Design the arm that holds one motor of a quadcopter: 600 a year, for dry outdoor use. Take x outward from the frame's centre and z up from the lower deck: the arm is gripped between that deck and an upper plate 17 mm above it, the deck reaching to x = 68.6 and the plate to about x = 67, with M2.5 screws from both sides at x = 63, y = ±14, one more from above at x = 35, and two 2.1 mm locating holes in the 1.6 mm deck at x = 66.1, y = ±6. The motor, 28 mm across, stands at x = 240 with its foot at z = 23.5, on M3 threads 16 and 19 mm apart on a cross at 45 degrees to the arm, and its shaft end projects 0.8 mm below the foot; it lifts with 10 N and twists with 0.155 N m, and a controller 46 x 16 x 5 mm must be tied beneath the arm near x = 160.

Lift bends the arm with 10 x (240 − 67) = 1,730 N mm at the upper plate's edge. Plastic alone would be springy, so I mould PA6-GF30 over a 6 x 150 mm carbon rod. Even taking all the bending, the rod sees only 1,730 / 21.2 = 82 MPa. It starts at the upper plate's edge, where the 17 mm deep foot takes over. It lies in an 8.2 mm spine along the arm's back; two pairs of mould pins hold it, and leave 2.4 mm holes.

Round the spine runs an open truss, 35 mm wide at the root and 22 near the motor, with 3 mm rails and 1.2 mm ribs. All windows run through along z with 0.75 degrees of draft, so a plain two-part mould makes it, which 600 a year can bear. One spot needs care: if the spine's outer end stood square to the rising rod but for its draft, its lower edge would still jut out 0.13 mm below the pad and catch in the lower half. So I draw that edge back 0.2 mm, sloping the end face inward from the pad's underside down with the same 0.75 degrees of draft; at least 0.8 mm of plastic still covers the rod's end.

The motor pad is 42 mm across and 4 thick, with an 8 mm bore for the shaft end. Five seats take brass inserts for the M2.5 screws. Two 2 mm pegs, 1.4 long, stay within the deck's thickness.

The part in build123d (millimetres):

```python
"""Arm. It is moulded over a carbon rod, which runs in the spine from the root to the pad and takes the thrust."""

import math
from build123d import *

UP = (Align.CENTER, Align.CENTER, Align.MIN)
DOWN = (Align.CENTER, Align.CENTER, Align.MAX)
CLEAR = {2: 2.2, 2.5: 2.7, 3: 3.2, 4: 4.3}
LOBE_HALF = 17.5
MOTOR_R = 240
ROOT_H, ARM_RISE = 17, 6.5
PAD_D, PAD_T = 42, 4
PAD_TOP = ROOT_H + ARM_RISE
ARM_EAR, ARM_FOOT, ARM_ROOT, ARM_NECK = (31, 4), 59, 68, 216
ARM_WIDTHS = [(ARM_ROOT, LOBE_HALF), (100, 14), (132, 12.5), (205, 11)]  # x, half width
ARM_BELLY = [(90, 7.5), (120, 12)]  # x, z of the underside
ARM_SCREWS = [(63, 14), (63, -14), (35, 0)]  # the first two also hold the lower plate
ARM_WINDOW = [(39, 3.5), (58.5, 13.4), (59.5, 10), (65, 10)]  # left half
ARM_SEAT = 5  # depth of an insert's seat
ARM_PEGS, ARM_PEG = [(66.1, 6), (66.1, -6)], (2, 1.4)  # they locate the foot in the lower plate
ARM_RAIL, ARM_WEB, ARM_RIB, ARM_DRAFT = 3, 2.4, 1.2, 0.75
SPAR_D, SPAR_L, SPAR_X, SPAR_SKIN = 6, 150, 67, 1.1  # the carbon rod in the spine
SPINE, SPINE_CORNER, SPINE_PINS, SPINE_PIN_D = SPAR_D + 2 * SPAR_SKIN, 2.5, (55, 121), 2.4  # the mould's pins hold the rod at these distances from its root
SPINE_TIP = 218.05  # x of the spine's outer end at the pad's underside
TRUSS_BAY, TRUSS_BAYS, TRUSS_BRACED = 11, 13, 5
PAD_VENT_R, PAD_VENT_D, PAD_BORE = 12, 6, 8
MOTOR_HOLES = [(r * math.cos(math.radians(a)), r * math.sin(math.radians(a))) for r, a in ((8, 45), (9.5, 135), (8, 225), (9.5, 315))]  # M3 on the 16 x 19 cross


def both_sides(half):
    """A closed outline from its left half."""
    return [*half, *[(x, -y) for x, y in reversed(half)]]


def between(a, b, x):
    return a[1] + (b[1] - a[1]) * (x - a[0]) / (b[0] - a[0])


def turned(points, angle):
    c, s = math.cos(math.radians(angle)), math.sin(math.radians(angle))
    return [(x * c - y * s, x * s + y * c) for x, y in points]


def level(points, z):
    return [(x, y, z) for x, y in points]


ARM_TOP_LINE = ((ARM_ROOT, ROOT_H), (ARM_NECK, PAD_TOP))
ARM_UNDER_LINE = (ARM_BELLY[-1], (ARM_NECK, PAD_TOP - PAD_T))
ARM_SLOPE = math.degrees(math.atan2(ARM_RISE, ARM_NECK - ARM_ROOT))
ARM_BACK = Pos(SPAR_X, 0, between(*ARM_TOP_LINE, SPAR_X)) * Rot(0, -ARM_SLOPE, 0)  # on the arm's back, over the root of its rod
SPAR = ARM_BACK * Pos(0, 0, -SPINE / 2) * Rot(0, 90, 0)


def arm_plan():
    flare = turned([(PAD_D / 2, 0)], 140)[0]
    flare = (MOTOR_R + flare[0], flare[1])
    with BuildSketch() as plan:
        with BuildLine():
            Polyline((ARM_EAR[0], 0), ARM_EAR, (ARM_FOOT, LOBE_HALF), ARM_WIDTHS[0])
            ThreePointArc(*ARM_WIDTHS[:3])
            side = Line(*ARM_WIDTHS[2:])
            TangentArc(side @ 1, flare, tangent=side % 1)
            RadiusArc(flare, (MOTOR_R + PAD_D / 2, 0), PAD_D / 2)
            mirror(about=Plane.XZ)
        make_face()
    return plan.sketch


def arm_windows():
    """The openings of the truss: braced bays at the root, a zigzag beyond."""
    plan = arm_plan()
    half = lambda x: next(between(a, b, x) for a, b in zip(ARM_WIDTHS, ARM_WIDTHS[1:]) if x <= b[0] or b is ARM_WIDTHS[-1]) - ARM_RAIL / 2
    nodes = [ARM_ROOT + k * TRUSS_BAY for k in range(TRUSS_BAYS + 1)]
    with BuildSketch() as windows:
        add(plan)
        offset(amount=-ARM_RAIL, kind=Kind.INTERSECTION)
        with Locations((nodes[0], ARM_WEB / 2)):
            Rectangle(nodes[-1] - nodes[0], LOBE_HALF, align=(Align.MIN, Align.MIN), mode=Mode.INTERSECT)
        for k, (a, b) in enumerate(zip(nodes, nodes[1:])):
            p, q = (Vector(a, 0), Vector(b, half(b))) if k % 2 else (Vector(a, half(a)), Vector(b, 0))
            with Locations((p + q) / 2):
                Rectangle((q - p).length, ARM_RIB, rotation=math.degrees(math.atan2(q.Y - p.Y, q.X - p.X)), mode=Mode.SUBTRACT)
        with Locations(*[(x, 0) for x in nodes[:TRUSS_BRACED + 1]]):
            Rectangle(ARM_RIB, 2 * LOBE_HALF, mode=Mode.SUBTRACT)
        mirror(about=Plane.XZ)
    return windows.sketch


plan, windows = arm_plan(), arm_windows()
tip, ear = MOTOR_R + PAD_D, ROOT_H - PAD_T
with BuildPart() as spine:
    with BuildSketch(Plane(ARM_BACK)):
        with Locations((SPAR_L / 2, 0)):
            Rectangle(SPAR_L + 2 * SPAR_SKIN, SPINE)
    extrude(amount=-SPINE, taper=ARM_DRAFT)
    fillet(spine.edges().filter_by(lambda e: e.length > SPAR_L).sort_by(Axis.Z)[:2], SPINE_CORNER)
    with Locations((ARM_NECK, 0, PAD_TOP)):
        Box(PAD_D, PAD_D, PAD_T, align=UP, mode=Mode.SUBTRACT)
    with Locations(Pos(SPINE_TIP, 0, PAD_TOP - PAD_T) * Rot(0, ARM_DRAFT, 0)):  # below the pad the end slopes inward, to leave the lower half of the mould
        Box(PAD_D, PAD_D, PAD_D, align=(Align.MIN, Align.CENTER, Align.CENTER), mode=Mode.SUBTRACT)
with BuildPart() as arm:
    with BuildSketch(Plane.XY.offset(PAD_TOP)):
        add(plan)
    extrude(amount=-PAD_TOP, taper=ARM_DRAFT)
    with BuildSketch(Plane.XZ):  # the side view: ear, foot, belly and rising back
        with BuildLine():
            Polyline(ARM_BELLY[-1], ARM_UNDER_LINE[1], (tip, PAD_TOP - PAD_T), (tip, PAD_TOP), ARM_TOP_LINE[1], ARM_TOP_LINE[0], (0, ROOT_H), (0, ear),
                     (ARM_FOOT - 9, ear), (ARM_FOOT - 0.5, ear - PAD_T), (ARM_FOOT, 0), (ARM_ROOT, 0))
            ThreePointArc((ARM_ROOT, 0), *ARM_BELLY)
        make_face()
    extrude(amount=PAD_D, both=True, mode=Mode.INTERSECT)
    with BuildSketch():
        add(windows)
        Polygon(*both_sides(ARM_WINDOW)[::-1], align=None)
    extrude(amount=PAD_TOP, taper=ARM_DRAFT, mode=Mode.SUBTRACT)
    add(spine.part)
    with Locations(SPAR):
        Cylinder(SPAR_D / 2, SPAR_L, align=UP, mode=Mode.SUBTRACT)
    with Locations(*[(SPAR_X + x, 0) for x in SPINE_PINS]):
        Hole(SPINE_PIN_D / 2)
    with Locations(*ARM_PEGS):
        Cylinder(ARM_PEG[0] / 2, ARM_PEG[1], align=DOWN)
    chamfer(arm.edges().group_by(Axis.Z)[0], 0.3)
    with Locations(*level(ARM_SCREWS, ROOT_H)):
        Cylinder(3.5 / 2, ARM_SEAT, align=DOWN, mode=Mode.SUBTRACT)  # seats of the M2.5 inserts
    with Locations(*ARM_SCREWS[:2]):
        Cylinder(3.5 / 2, ARM_SEAT, align=UP, mode=Mode.SUBTRACT)
        Cone(3.4 / 2, 3 / 2, ROOT_H - ARM_SEAT, align=UP, mode=Mode.SUBTRACT)
    with Locations((MOTOR_R, 0)):
        with Locations(*MOTOR_HOLES):
            Hole(CLEAR[3] / 2)
    with BuildSketch(Plane.XY.offset(PAD_TOP - PAD_T)):
        with Locations((MOTOR_R, 0)):
            Circle(PAD_BORE / 2)
            with PolarLocations(PAD_VENT_R, 4):
                Circle(PAD_VENT_D / 2)
    extrude(amount=PAD_T, taper=ARM_DRAFT, mode=Mode.SUBTRACT)

result = arm.part
```
